- **Job:** take about 0.5 W from the top of a small drone's flight controller into the propellers' draught.
- **Datum:** middle of the board's top face, z up. The board is 32 mm square with 3.25 mm corner radii; stay inside its outline.
- **Below:** an adhesive thermal pad, 12 (x) × 15 (y) × 2.5 mm, 3 W/mK, centred at (−5.3, −1.25).
- **To be covered:** the nut at (−12.75, −12.75), 4 mm across flats. Its stud ends at z = 1.9.
- **To be kept clear:** 1.3 mm wires at x = −14.3, y = −4, 0, 4 and at y = −14.3, x = −4, 0, 4; 2.4 mm battery leads at (−14.1, ±8.75); sockets from x = 9.4 on.
- **Above:** loose signal wires cross at z = 4.5.
- **Limits:** every gram counts. Air is at 0 to 35 °C.
- **Number:** 200 a year.

Between the pad's top at 2.5 mm and the wires at 4.5 there are 2 mm. A 1.5 mm aluminium sheet fits with 0.5 mm to spare and gives a sink of about 1 g; copper would weigh over three times that.

The plate is 13 × 19.5 mm, so it covers the whole pad and stays over 1 mm from the 1.3 mm wires. The pad costs little: 0.0025 / (3 × 0.012 × 0.015) = 4.6 K/W, or 2.3 K at 0.5 W. The air side decides, so the top carries four flutes, 1 mm wide and 0.4 mm deep, which turn 45° and run out through the sides. Their walls add about 38 mm² to a top of some 270.

A round lobe of 2.8 mm radius covers the nut, whose corners reach 2.3 mm. It passes 0.6 mm above the stud and about 0.2 mm from the battery lead. Fillets of 2 mm join it to the plate.

All cuts come from above, so it is milled in one set-up from taped-down sheet, then tumbled and anodised.

The part in OpenSCAD (millimetres):

```openscad
// Heat sink. The origin is the middle of the plate's underside, at (-5.3, -2.75, 2.5) from the middle of the board's top face.

$fn = 96;
eps = 0.01;

BOARD_PATTERN = 25.5;
SINK_AT = [-5.3, -2.75];
SINK_W = 13;
SINK_L = 19.5;
SINK_T = 1.5;
SINK_R = 1.5;
SINK_EDGE = 0.2;
SINK_LOBE_R = 2.8;
SINK_NOOK_R = 2;
FLUTE_W = 1;
FLUTE_DEPTH = 0.4;
FLUTE_XS = [3.2, 5];
FLUTE_FROM = -7.75;
FLUTE_KNEE = 0.25;
FLUTE_TURN = 45;

nut = [-BOARD_PATTERN / 2 - SINK_AT.x, -BOARD_PATTERN / 2 - SINK_AT.y];

// The middle lines of the heat sink's flutes: each runs toward +y, then turns out through the side.
function flute_ways() = [
    for (side = [-1, 1], x = FLUTE_XS)
        let (knee = FLUTE_KNEE + (FLUTE_XS[1] - x) * tan(FLUTE_TURN / 2),
             out = SINK_W / 2 + FLUTE_W)
        [[side * x, FLUTE_FROM], [side * x, knee], [side * out, knee + (out - x) / tan(FLUTE_TURN)]]
];

// A disc as thick as the sink, with its top edge chamfered.
module disc(r) {
    cylinder(h = SINK_T - SINK_EDGE, r = r);
    translate([0, 0, SINK_T - SINK_EDGE])
        cylinder(h = SINK_EDGE, r1 = r, r2 = r - SINK_EDGE);
}

module plate() {
    hull()
        for (x = [-1, 1], y = [-1, 1])
            translate([x * (SINK_W / 2 - SINK_R), y * (SINK_L / 2 - SINK_R), 0])
                disc(SINK_R);
}

// The fillet between the lobe and a side of the plate: round about centre, and reaching to inner, a point within the plate.
module nook(centre, inner) {
    difference() {
        linear_extrude(SINK_T)
            polygon([nut, centre, inner]);
        translate([centre.x, centre.y, 0]) {
            translate([0, 0, -eps])
                cylinder(h = SINK_T + 2 * eps, r = SINK_NOOK_R);
            translate([0, 0, SINK_T - SINK_EDGE])
                cylinder(h = SINK_EDGE + eps, r1 = SINK_NOOK_R, r2 = SINK_NOOK_R + SINK_EDGE + eps);
        }
    }
}

module nooks() {
    reach = SINK_LOBE_R + SINK_NOOK_R;

    // along the plate's -y side
    y = -SINK_L / 2 - SINK_NOOK_R;
    x_end = nut.x + sqrt(pow(reach, 2) - pow(y - nut.y, 2));
    nook([x_end, y], [x_end, -SINK_L / 2 + SINK_R]);

    // along the plate's -x side
    x = -SINK_W / 2 - SINK_NOOK_R;
    y_end = nut.y + sqrt(pow(reach, 2) - pow(x - nut.x, 2));
    nook([x, y_end], [-SINK_W / 2 + SINK_R, y_end]);
}

module flutes() {
    translate([0, 0, SINK_T - FLUTE_DEPTH])
        linear_extrude(FLUTE_DEPTH + eps)
            for (way = flute_ways(), i = [0, 1])
                hull() {
                    translate(way[i]) circle(d = FLUTE_W);
                    translate(way[i + 1]) circle(d = FLUTE_W);
                }
}

difference() {
    union() {
        plate();
        translate([nut.x, nut.y, 0])
            disc(SINK_LOBE_R);
        nooks();
    }
    flutes();
}
```
